- Closes the window before a USB-C socket in a drone's side, keeps out dust and grass, and stays on the craft when open.
- Datum: the flat outer side face; z up from the body's floor; y from the window's middle.
- Window: y ±6.5, z 12.1 to 19.1 mm. The wall there is 2.1 to 2.4 mm thick. The socket's mouth lies 6.1 mm behind the outer face.
- A 2.1 mm hole at y = 0, z = 3.3 is free for holding the part; wall 1.7 mm.
- Above z = 20.5 the side leans inward, 4.8 mm over a rise of 3.5 mm, then 2.5 mm over the next 3.5 mm.
- Opened by finger, without a tool, and folded down 120° so that a cable can enter.
- It must stay shut in flight and under vibration.
- 300 a year.

The part has to seal, snap and hinge, and soft silicone does all three in one piece. It is pressed in a small two-part mould that parts along the middle, so barb and stud lie in the parting plane and need no slides.

A 1 mm plate, 20 x 9.9 mm, covers the window. Behind it a neck 7.6 mm high squeezes into the 7 mm opening. The neck is 2.5 mm long, enough for the thickest wall, and ends in a barb 8.4 mm high with a tapered lead-in. The plug goes 3.8 mm deep and stops 2.3 mm short of the socket.

Below, a leash 5 mm wide and 1 mm thick runs down to a mushroom stud in the 2.1 mm hole. The stud has a 2 mm stem and a 3.2 mm head. The leash is thin enough to fold.

For the finger, an 11.4 mm wide tab lies up over the sloping shoulder, and its end is free to be lifted.

The model, in CadQuery:

```python
"""USB flap. Soft plug before the flight controller's USB socket, with a pull tab on the pod's shoulder and a leash below. x = 0 is the pod's side."""

import cadquery as cq

BAY = 28  # height of the electronics bay
TOP_T = 2.5
COVER_WALL = 1.5
COVER_LEVELS = (BAY + TOP_T, 27.5, 24, 20.5, 0)
USB_WINDOW = (30.3, 13, 12.1, 7)  # y, length, z from, height
FLAP_L, FLAP_T, FLAP_TAB = 20, 1, 11.4
FLAP_GRIP, FLAP_BARB = 0.3, 0.7  # neck and barb, beyond each long edge of the window
LEASH_W = 5
ANCHOR_D = 2
USB_ANCHOR_Z = 3.3


def both(points):
    """Points of the right side, followed by their mirror images on the left."""
    return [*points, *[(-p[0], *p[1:]) for p in reversed(points)]]


def flap_plug(window, neck, depth):
    """What enters a window, along -z: a neck as long as the wall is thick, and a barb with a lead-in behind it."""
    _, length, _, height = window
    side = [(FLAP_GRIP, 0), (FLAP_GRIP, -neck), (FLAP_BARB, -neck - 0.1), (FLAP_BARB, -neck - 0.2), (-0.2, -depth)]
    profile = both([(height / 2 + out, z) for out, z in side])
    return cq.Workplane("XZ").polyline(profile).close().extrude(length / 2 - 0.1, both=True)


def flap_anchor():
    """The mushroom stud at the end of a flap's leash, along -z through the cover's wall."""
    stem, neck = ANCHOR_D / 2, COVER_WALL + 0.3
    profile = [(0, 0), (stem, 0), (stem, -neck), (stem + 0.6, -neck), (stem + 0.6, -neck - 0.3), (stem - 0.2, -neck - 1.1), (0, -neck - 1.1)]
    return cq.Workplane("XZ").polyline(profile).close().revolve(360, (0, 0, 0), (0, 1, 0))


_, _, z, height = USB_WINDOW
knee = COVER_LEVELS[3]

flap = cq.Workplane("XY", origin=(0, -2.8, z - 1.5)).box(FLAP_T, FLAP_L, knee - z + 1.5, centered=(False, True, False))
plug = flap_plug(USB_WINDOW, 2.5, 3.8).rotate((0, 0, 0), (0, 1, 0), 90).translate((0, 0, z + height / 2))
leash = cq.Workplane("XY", origin=(0, 0, USB_ANCHOR_Z - LEASH_W / 2)).box(FLAP_T, LEASH_W, z, centered=(False, True, False))
anchor = flap_anchor().rotate((0, 0, 0), (0, 1, 0), 90).translate((0, 0, USB_ANCHOR_Z))
tab = (
    cq.Workplane("XZ")
    .polyline([(0, knee), (FLAP_T, knee), (0.7, knee + 0.8), (-4.1, 24.8), (-5.2, 26.3), (-6, 25.7), (-4.8, 24)])
    .close()
    .extrude(FLAP_TAB / 2, both=True)
)

result = flap.union(plug).union(leash).union(anchor).union(tab)
```
